- The face that pushes a sheet's edge on a squaring table.
- Datum: the deck's top. The sheet lies on balls, its underside at 25 mm, and is up to 2 mm thick.
- The finger is mounted on the yoke of an air cylinder: a steel plate 10 mm thick with two M6 threads, 32 mm apart, 51 mm above the deck.
- Force: up to 295 N on the bare edge of the sheet, several times a minute over two shifts. The edges may carry burrs.
- Nothing on the face may catch an edge that slides along it.
- Room: the finger passes between rows of balls that leave at least 134 mm, and over clamping parts 10 mm high.
- Oily sheet, indoors. 480 a year.

A thin sheet edge that always hits at the same height would soon cut a groove in aluminium or soft steel, and the sheet would then be squared against that groove. So the finger is C45, induction-hardened where the edge meets it.

It is a plain 80 x 80 x 15 mm plate, sawn from bright flat bar, whose drawn face needs no milling. Its lower edge hangs 12 mm above the deck, 2 mm over the clamping parts and 13 mm below the sheet. The 80 mm width passes between the balls with at least 27 mm each side and gives the edge a long line to square against.

The two M6 heads are sunk 7 mm, 1 mm below the face, and lie well above the sheet. The plate's edges are drawn sharp, but a saw burr beside the face would catch the sheet, so the plate is tumbled before it is hardened. Then nothing catches. The push acts 25 mm below the screws, a moment of only 7.4 N m. Zinc protects it from rust.

CAD program (FreeCAD, mm):

```python
"""Pusher finger, lying on its back: y is the height from its lower edge, which hangs 12 above the deck; z = 15 is the face that pushes."""

import FreeCAD as App
import Part
from FreeCAD import Vector

CLEAR = {4: 4.5, 5: 5.5, 6: 6.6, 8: 9, 10: 11, 12: 13.5, 16: 17.5}
COUNTERBORE = {6: 11, 8: 15}
CYLINDER = (95, 90, 42)
RISER = (140, 80, 30)
FINGER = (80, 80, 15)
FINGER_Z = 12
FINGER_HOLES = 32
FINGER_SINK = 7


def row(count, pitch, y=0, x=0):
    return [(x + (k - (count - 1) / 2) * pitch, y) for k in range(count)]


FINGER_SCREWS = row(2, FINGER_HOLES, RISER[2] + CYLINDER[2] / 2 - FINGER_Z)


def holes(shape, z, spots, d, depth):
    return shape.cut([Part.makeCylinder(d / 2, depth, Vector(x, y, z - depth)) for x, y in spots])


def counterbores(shape, z, spots, d, sink, depth):
    shape = holes(shape, z, spots, CLEAR[d], depth)
    return holes(shape, z, spots, COUNTERBORE[d], sink)


finger = Part.makeBox(*FINGER, Vector(-FINGER[0] / 2, 0, 0))
finger = counterbores(finger, FINGER[2], FINGER_SCREWS, 6, FINGER_SINK, FINGER[2])

result = finger
Part.show(result)
```
